Under the drone's body, one part holds the battery and, beneath it, the extinguisher's hanger. Datum: on its underside, in the middle of its width and midway between the two bars below, x to the nose.

It rests on two 12 mm bars along x at y ±150.6, with M4 bolts at x ±20. Legs leave 116 mm between them. The battery, 106 x 312 x 91 mm, lies centred, long side along y, on a 5 mm cushion. It slides in from +y by hand against a 4 mm cushion at the far end. A 6 mm lock pin, 115 mm grip, keeps it in, and two straps go round battery and part together.

The hanger is screwed on below with M4 at (42, ±44) and (-32, ±44). At the -y end an arming socket needs two M3 screws, 16 mm apart and 31 mm up. A 6 g landing brings 380 N from the battery and 800 N from the hanger. 60 a year.

The loads hang between bars 301 mm apart and bend the part with about 56 N m. A flat 2.5 mm sheet would see some 480 MPa. With its sides folded up 36 mm it becomes a trough and sees 32 MPa, so the sides that guide the battery also carry it.

The material is 5052-H32, which folds to a 2.5 mm inside radius without cracking. It is laser-cut and bent. Inside it is 108 mm wide, 1 mm of play on each side of the battery; outside it is 113 mm and passes between the legs.

The -y end is folded up as a stop, 96 mm wide and 46 mm high, tall enough for the arming socket's screws. The sides end 6 mm short of it, so that the bends don't run into each other. The +y end stays open, with 6.1 mm holes for the pin just behind the battery. The pin's holes are drilled after bending, because they must line up. The free upper corners are rounded 6 mm. The straps run taut over the tops of the sides, and the battery is loaded by hand; edges left sharp from the laser would chafe the straps and cut fingers. All cut edges, those of the holes too, are therefore broken 0.3 mm.

The part in CadQuery (millimetres):

```python
"""Module carrier. A trough across the two bars (rungs), closed at one end: the battery lies in it, the extinguisher's hanger (shoe) is screwed on below."""

import math
import cadquery as cq

M3_CLEAR = 3.4
M4_CLEAR = 4.5
LEG_SPLAY = 24
SKID_Y = 314
FOOT_D = 26  # of the landing gear's feet, which stand on the ground
SKID_Z = FOOT_D / 2
RUNG_Z = 380
BATTERY = (106, 312, 91)  # 3 litres for 1,510 Wh; it slides in between the legs from +y, and its leads leave that end
END_PAD_T = 4
BAY_PLAY = 1
TRAY_T, TRAY_H, TRAY_BEND, TRAY_BOLT, TRAY_CORNER = 2.5, 36, 2.5, 20, 6
TRAY_BREAK = 0.3  # the cut edges are broken, so that they spare hands and straps
TRAY_W, TRAY_FLANGE_Y = BATTERY[0] + 2 * (BAY_PLAY + TRAY_T), (-154, 171)
TRAY_STOP_Y, TRAY_STOP_W, TRAY_STOP_H = -BATTERY[1] / 2 - END_PAD_T, 96, 46  # the end flange, by its inner face
LOCK_PIN_D = 6
LOCK_PIN_HOLE = 6.1
LOCK_PIN_PLAY = 0.3
BATTERY_PIN_Y = BATTERY[1] / 2 + LOCK_PIN_PLAY + LOCK_PIN_D / 2
BATTERY_PIN_H = 27
ARMING_H = 31
ARMING_SCREW = 8
SHOE_SCREWS = [(x, s * 44) for x in (42, -32) for s in (1, -1)]


def leg_y(z):
    return SKID_Y - (z - SKID_Z) * math.tan(math.radians(LEG_SPLAY))


TRAY_BOLTS = [(sx * TRAY_BOLT, sy * leg_y(RUNG_Z)) for sy in (1, -1) for sx in (1, -1)]

start, end = TRAY_FLANGE_Y
outer, heel = TRAY_BEND + TRAY_T, TRAY_STOP_Y - TRAY_T


def block(width, length, height, y, z):
    return cq.Workplane("XY", origin=(0, y, z)).box(width, length, height, centered=(True, False, False))


trough = (
    block(TRAY_W, end - start, TRAY_H, start, 0)
    .edges("|Y and <Z").fillet(outer)
    .cut(block(TRAY_W - 2 * TRAY_T, end - start, TRAY_H, start, TRAY_T).edges("|Y and <Z").fillet(TRAY_BEND))
)
stop = (
    block(TRAY_STOP_W, start - heel, TRAY_STOP_H, heel, 0)
    .edges("|X and <Y and <Z").fillet(outer)
    .cut(block(TRAY_STOP_W, start - heel, TRAY_STOP_H, TRAY_STOP_Y, TRAY_T).edges("|X and <Y and <Z").fillet(TRAY_BEND))
)

bolt_holes = cq.Workplane("XY").pushPoints(TRAY_BOLTS + SHOE_SCREWS).circle(M4_CLEAR / 2).extrude(5, both=True)
pin_holes = cq.Workplane("YZ").moveTo(BATTERY_PIN_Y, BATTERY_PIN_H).circle(LOCK_PIN_HOLE / 2).extrude(TRAY_W, both=True)
arming_holes = (
    cq.Workplane("XZ", origin=(0, TRAY_STOP_Y, 0))
    .pushPoints([(s * ARMING_SCREW, ARMING_H) for s in (1, -1)])
    .circle(M3_CLEAR / 2)
    .extrude(5, both=True)
)

kept = TRAY_T, TRAY_STOP_W, end - start  # lengths of the edges that aren't broken: through the sheet, and along the bends
result = (
    trough.union(stop)
    .edges().filter(lambda e: abs(e.Length() - TRAY_T) < 0.01 and e.Center().z > TRAY_H - 0.01)
    .fillet(TRAY_CORNER)
    .cut(bolt_holes)
    .cut(pin_holes)
    .cut(arming_holes)
    .edges().filter(lambda e: all(abs(e.Length() - length) > 0.01 for length in kept))
    .chamfer(TRAY_BREAK)
)
```
